- Turns the push of a syringe pump's screw into the push on the plunger.
- Datum: the pump's centreline and underside.
- Guides: two 8 mm rods at ±17.5, height 25, with bronze bushes 12 mm across and 40 mm long.
- Screw nut at height 25: barrel 10.2 mm, flange 21.8 mm with four M3 threads on a 16 mm circle.
- Covers: inner walls at ±28, lip underside at height 45, with a slot 30 mm wide between the lips.
- Inductive end switches on the floor, tops at height 15. They sense this piece.
- Above the slot a separate pusher, underside at height 53, bolts on. Its front wall, 26 mm wide and 5.5 mm thick, reaches down through the slot and stands on this piece, 6.5 mm behind its front face. Three M3 screws go through that wall from the front: two at ±8, height 60, and one on the centreline, height 56.
- Load: 150 N at height 75.5, over 122 mm of travel.
- 45 °C, solvent vapour; 200 pieces a year.

The plunger lies 50.5 mm above the screw, so 150 N tips the carriage with 7,600 N mm. The long bushes take that, 190 N at each end. The block only has to hold them parallel, so it is 20 mm long and the bushes stand out behind. They are bonded in 12.04 mm bores, which spares them a press fit that would close their bore.

It is milled from 6061 in three set-ups and anodised. The body is 54 mm wide, 1 mm clear of each cover. Its underside at 15.5 mm passes 0.5 mm over the switches, because inductive switches see aluminium only from close by.

A neck 26 x 6 mm rises through the slot to height 65. At its root the load gives 150 × 33.5 / 156 = 32 MPa. Three M3 threads in it hold the pusher. Four clearance holes right through the body let screws from behind draw the nut's flange against the front.

The model, in CadQuery:

```python
"""Carriage."""

import math
import cadquery as cq

BOTH = (-1, 1)
CLEAR = {3: 3.4, 4: 4.5, 5: 5.5, 6: 6.6, 8: 9}  # ISO 273 medium
GLUE_GAP = 0.04

SCREW_Z = 25
ROD_X = 17.5
BUSH_D = 12
NUT_BARREL = 10.2
NUT_PCD = 16
CARRIAGE_W, CARRIAGE_L, CARRIAGE_Z, NECK_W, NECK_T, NECK_TOP = 54, 20, (15.5, 42), 26, 6, 65
CARRIAGE_AHEAD = 6.5
PUSHER_WALL = 5.5
PUSHER_SCREWS = [(-8, 60), (0, 56), (8, 60)]

NUT_PITCH = NUT_PCD * math.cos(math.radians(45))
NUT_SCREWS = [(a * NUT_PITCH / 2, SCREW_Z + b * NUT_PITCH / 2) for a in BOTH for b in BOTH]
NECK_Y = CARRIAGE_AHEAD + PUSHER_WALL

neck = (
    cq.Workplane("XZ", origin=(0, NECK_Y, 0))
    .moveTo(0, (CARRIAGE_Z[1] + NECK_TOP) / 2)
    .rect(NECK_W, NECK_TOP - CARRIAGE_Z[1])
    .extrude(-NECK_T)
)

carriage = (
    cq.Workplane("XZ")
    .moveTo(0, sum(CARRIAGE_Z) / 2)
    .rect(CARRIAGE_W, CARRIAGE_Z[1] - CARRIAGE_Z[0])
    .extrude(-CARRIAGE_L)
    .union(neck)
    .pushPoints([(a * ROD_X, SCREW_Z) for a in BOTH])
    .hole(BUSH_D + GLUE_GAP)
    .pushPoints([(0, SCREW_Z)])
    .hole(NUT_BARREL + 0.2)
    .pushPoints(NUT_SCREWS)
    .hole(CLEAR[3])
    .pushPoints(PUSHER_SCREWS)
    .hole(3)
)

result = carriage
```
